A six-rotor spraying drone holds each arm between two flat centre plates. This part is half of the block that joins arm and plates; two halves surround the tube, at two places on each arm.

- Arm: carbon tube, 35 mm outside, 1.5 mm wall, lying midway between the plates.
- Plates: inner faces 44 mm apart. M3 bolts pass through both, 21.5 mm each side of the tube's axis.
- One half per arm must also fix the tube's length and roll: the tube has a 3.05 mm hole in its underside, in the middle of the block.
- Room along the tube: the plates offer a strip 13 mm wide, centred on the bolts.
- Load: at full thrust each half hands 800 N to its plate, along the arm.
- The bolts must not crush the tube.
- Outdoors, wet with spray. 9,600 halves a year.

The tube must not be crushed, so the halves close solid on each other: each is 22 mm high, and two fill the 44 mm between the plates. The bolts then squeeze metal only, and adhesive holds the tube. The seat is 35.1 mm across, which leaves 0.05 mm all round for the glue.

A half that is 7 mm thick offers π x 35.1 / 2 x 7 = 386 mm² of bond. At 800 N that is 2.1 MPa, modest for epoxy, and it fits the 13 mm strip with room to spare.

The width of 52 mm leaves 2.8 mm outside the 3.4 mm bolt holes. A 2.98 mm hole in the middle takes a pressed 3 mm dowel, which enters the tube. All halves get this hole, so there is one part to make and stock, though only one in four carries a dowel.

Milled from 6061-T6 plate, it is a plain profile with parallel holes. The outer corners are chamfered 0.8 mm.

The model, in OpenSCAD:

```openscad
/*
Root clamp. Two halves close solid round the tube and are bonded to it; at full
thrust each hands 800 N to its plate. The inner lower half of each arm takes the peg.
*/

$fn = 96;

CLEAR_M3 = 3.4;
TUBE_D = 35;
PLATE_GAP = 44;
CLAMP_W = 52;
CLAMP_T = 7;
CLAMP_BOLT = 21.5;
ROOT_PEG = [3, 6];      // ISO 2338; it clocks an arm and sets its length
SEAT_D = TUBE_D + 0.1;
CHAMFER = 0.8;
eps = 0.01;

// Upright hole through the full height of the clamp.
module bore(y, d) {
    translate([0, y, -eps])
        cylinder(d = d, h = PLATE_GAP / 2 + 2 * eps);
}

PEG_SEAT = ROOT_PEG[0] - 0.02;

// Seen along the tube, with the parting face on the x axis.
module profile() {
    difference() {
        hull() {
            translate([-CLAMP_W / 2 + CHAMFER, 0])
                square([CLAMP_W - 2 * CHAMFER, PLATE_GAP / 2]);
            translate([-CLAMP_W / 2, CHAMFER])
                square([CLAMP_W, PLATE_GAP / 2 - 2 * CHAMFER]);
        }
        circle(d = SEAT_D, $fn = 256);
    }
}

module clamp() {
    difference() {
        rotate([90, 0, 90])
            linear_extrude(height = CLAMP_T, center = true)
                profile();
        for (side = [-1, 1])
            bore(side * CLAMP_BOLT, CLEAR_M3);
        bore(0, PEG_SEAT);
    }
}

clamp();
```
